Needed: a removable lid in the lower skin of a drone's right wing that also holds the aileron servo; 150 a year. The datum is the point under the servo's output shaft, on the lid's inner face and level with the inboard face of the servo's arm. The opening is 65 x 57 mm, centred 18 mm outboard and 9.5 mm aft. A frame behind it takes four 2.2 mm tapping screws, spaced 56 mm along the hinge and 42 mm fore and aft about the same centre. The servo lies flat, 15 mm thick. Its lug screws run along the hinge, 11.5 mm ahead of the shaft and 30.5 mm behind, and the lugs' outboard faces lie at 14 mm. Its 3 mm thick arm points down through the lid, leaning 8° forward at rest, and swings 20° each way from there. The pushrod loads it with up to 103 N, 3 mm inboard of the datum. The outside must lie flush with the wing.

If the servo hangs on the lid, four screws bring it out into the hand once the pushrod is off. That makes the lid a plate with two posts and a curved outer face, which I print in tough resin and paint.

The plate is 64 x 56 mm, so 0.5 mm stays open all round. Its outside is the wing's own surface, and it is about 1.8 mm thick at the front and rear edges. The screws' heads are let in until 1.2 mm remains under them, and still stand about 1 mm proud.

The posts measure 8 x 6.5 mm and stand 13 mm high behind the lugs, with 1.7 mm pilot holes at the servo's mid-height, 7.5 mm. The pushrod's load peaks with the arm 28° forward, where 2 N·m on the 22 mm arm make 2000 / (22 x cos 28°) = 103 N. Sharing this at the screws' height, each root sees about 7 MPa. The servo's torque of 2 N·m adds 48 N up or down at each post. The pushrod runs 17 mm inboard of the posts' faces, which adds 42 N along the hinge at each. All this together brings a root's worst corner to about 15 MPa, well under half of the 40 MPa that a tough resin bears.

A slot of 5 x 23 mm lets the arm through with about 1 mm at each side, and is long enough for the full swing.

The part in CadQuery (millimetres):

```python
"""Right aileron servo cover."""

import math
import cadquery as cq

bond = 0.15
small_pilot_d = 1.7
skin_t = 1
joint_x = 600
tip_x = 1590
outer_rows = ((joint_x, 112, -240), (tip_x, 74, -150))
wing_depth, wing_camber = 0.13, 0.03
hinge = 0.78  # share of the chord
flap_from, flap_length = 930, 650
horn_t = 3.04
servo_y = 60  # output shaft ahead of the hinge
servo_thick = 15
servo_lug = 12
servo_holes = (11.5, -30.5)
cover_size, cover_centre = (64, 56), (18, -9.5)
cover_holes = [(cover_centre[0] + x, cover_centre[1] + y) for x in (-28, 28) for y in (-21, 21)]


def between(rows, at):
    """Leading and trailing edge at that station."""
    (x0, *first), (x1, *last) = rows
    share = (at - x0) / (x1 - x0)
    return [a + (b - a) * share for a, b in zip(first, last)]


def aerofoil(t, side, depth, camber):
    """Height of a NACA four-digit section over its chord, at the share t squared of the chord."""
    u = t * t
    mean = camber / 0.16 * (0.8 * u - u * u) if u < 0.4 else camber / 0.36 * (0.2 + 0.8 * u - u * u)
    return mean + side * 5 * depth * (0.2969 * t - 0.126 * u - 0.3516 * u ** 2 + 0.2843 * u ** 3 - 0.1036 * u ** 4)


def point(x, t, side):
    """A point of the upper (1) or lower (-1) skin; the wing lies along x, its chord on z = 0."""
    leading, trailing = between(outer_rows, x)
    chord = leading - trailing
    z = chord * aerofoil(t, side, wing_depth, wing_camber) + side * (skin_t + bond) * t * t
    return cq.Vector(x, leading - chord * t * t, z)


def middle(x, share):
    t = math.sqrt(share)
    return (point(x, t, 1) + point(x, t, -1)) * 0.5


def on_skin(x, y, side, depth=0):
    """The point over or under (x, y) that lies depth inside the outer face."""
    leading, trailing = between(outer_rows, x)
    t = math.sqrt((leading - y) / (leading - trailing))
    step = point(x, t + 1e-4, side) - point(x, t, side)
    return point(x, t, side) - cq.Vector(0, 0, side * depth * math.hypot(1, step.z / step.y))


def skin_edge(x, side, last, count=10):
    """A smooth edge along the skin, from the leading edge to t = last."""
    shares = [k / count for k in range(count + 1)]
    ends = [(point(x, (t + 0.001) * last, side) - point(x, (t - 0.001) * last, side)) * 500 for t in (0, 1)]
    return cq.Edge.makeSpline([point(x, t * last, side) for t in shares], tangents=ends, parameters=shares, scale=False)


def outline(x, last=0.9):
    rim = cq.Edge.makeLine(point(x, last, 1), point(x, last, -1))
    return cq.Wire.assembleEdges([skin_edge(x, 1, last), rim, skin_edge(x, -1, last)])


# The frame of the aileron's bay: on the hinge line at its inboard end, x along the hinge
first, last = (middle(x, hinge) for x in (flap_from, flap_from + flap_length))
way = (last - first).normalized()
bay = cq.Plane(origin=first, xDir=way, normal=cq.Vector(0, 0, 1) - way * way.z)


def bay_height(x, y, side, depth):
    """Height of the skin, in the bay's frame."""
    at = bay.toWorldCoords((x, y, 0))
    return bay.toLocalCoords(on_skin(at.x, at.y, side, depth)).z


# On the inner face of the servo cover, under the output shaft
aft, fore = (servo_y + cover_centre[1] + s * cover_size[1] / 2 for s in (-1, 1))
low, high = (bay_height(cover_centre[0], y, -1, 1.8) for y in (aft, fore))
slope = (high - low) / (fore - aft)
servo_seat = (
    cq.Location(bay)
    * cq.Location((0, servo_y, low + slope * (servo_y - aft)))
    * cq.Location((0, 0, 0), (1, 0, 0), math.degrees(math.atan(slope)))
)

# The wing round its servo, in the frame of the servo's seat
near_servo = cq.Solid.makeLoft([outline(flap_from - 40), outline(flap_from + 80)], True).moved(servo_seat.inverse)

# Lies flush in the lower skin, and carries the servo on two posts
plate = cq.Workplane("XY").moveTo(*cover_centre).rect(*cover_size).extrude(-6).edges("|Z").fillet(4.5)
horn_slot = cq.Workplane("XY").moveTo(horn_t / 2, 0).rect(5, 23).extrude(-6).edges("|Z").fillet(2)
posts = (
    cq.Workplane("XY")
    .pushPoints([(servo_lug + 6, y) for y in servo_holes])
    .rect(8, 6.5)
    .extrude(servo_thick - 2)
)

lug_pilots = (
    cq.Workplane("YZ", origin=(servo_lug, 0, 0))
    .pushPoints([(y, servo_thick / 2) for y in servo_holes])
    .circle(small_pilot_d / 2)
    .extrude(8)
)
cover_screws = cq.Workplane("XY", origin=(0, 0, 1)).pushPoints(cover_holes).circle(2.5 / 2).extrude(-6)
screw_heads = cq.Workplane("XY", origin=(0, 0, -1.2)).pushPoints(cover_holes).circle(4.8 / 2).extrude(-3)

result = (
    plate.cut(horn_slot)
    .intersect(cq.Workplane(obj=near_servo))
    .union(posts)
    .cut(lug_pilots)
    .cut(cover_screws)
    .cut(screw_heads)
)
```
